Background: a phone-testing machine stands on four posts. This member joins two of them lengthwise in three places: top front, top rear and low at the rear.

- The posts' inner faces are 1,200 mm apart. Each has a slot 8.2 mm wide, 16.5 mm wide behind a 2.2 mm lip, with a 7 mm key hole on the member's axis.
- That axis lies 15 mm inside the posts' outer faces. At the top it is also 15 mm below their ends, and a flat roof, notched round the posts, rests on the members.
- From the member's middle: M6 screws for the roof from above and for a front pane, both at -480, 0 and 480 mm; for a control box low at the rear, at -100 and 300 mm.
- An 8 mm pane enters the top rear one 7.5 mm from below, with 1.5 mm left to expand.
- Someone may lean on the middle with 250 N.
- Clean room, 15 to 40 °C. 60 a year, one design for all three places.

Each of the three places asks for other fixing points, so a slot on every side serves better than three drilling patterns. A 30 mm square slotted profile in aluminium 6063-T6 gives that, and its faces come flush with the posts.

It is sawn to 1,200 mm. The 6.8 mm core is tapped M8, 22 mm deep, at each end. A button-head screw in the core hooks its head behind the post's slot lips, and a key tightens it through the post's 7 mm hole.

The slots are 8.2 mm wide and 9 mm deep, so the pane enters 7.5 mm and keeps its 1.5 mm.

The section has about 37,000 mm⁴. With 250 N in the middle and free ends, it bends 250 × 1200³ / (48 × 70,000 × 37,000) = 3.5 mm at 30 MPa. Anodising is the only finish.

The part in CadQuery (millimetres):

```python
"""Long tie, lying along Z from one end at z = 0; its middle, from which the fixing points are measured, is at z = 600."""

import cadquery as cq

CELL, SLOT_W, SLOT_LIP, SLOT_ROOM, SLOT_SHOULDER, SLOT_DEPTH, CORE_D, PROFILE_R = 30, 8.2, 2.2, 16.5, 4.7, 9, 6.8, 2
SPAN_X = 1200  # between the posts
END_TAP = 22

length = SPAN_X

half_slot = [(SLOT_W / 2, 1), (SLOT_W / 2, -SLOT_LIP), (SLOT_ROOM / 2, -SLOT_LIP), (SLOT_ROOM / 2, -SLOT_SHOULDER), (SLOT_W / 2, -SLOT_DEPTH)]
slot = [(-x, y) for x, y in half_slot] + half_slot[::-1]
groove = cq.Workplane("XY", origin=(0, CELL / 2, 0)).polyline(slot).close().extrude(length)

rail = cq.Workplane("XY").rect(CELL, CELL).extrude(length).edges("|Z").fillet(PROFILE_R)
for angle in (0, 90, 180, 270):
    rail = rail.cut(groove.rotate((0, 0, 0), (0, 0, 1), angle))

rail = (
    rail.cut(cq.Workplane("XY").circle(CORE_D / 2).extrude(length))
    .cut(cq.Workplane("XY").circle(8 / 2).extrude(END_TAP))
    .cut(cq.Workplane("XY", origin=(0, 0, length)).circle(8 / 2).extrude(-END_TAP))
)

result = rail
```
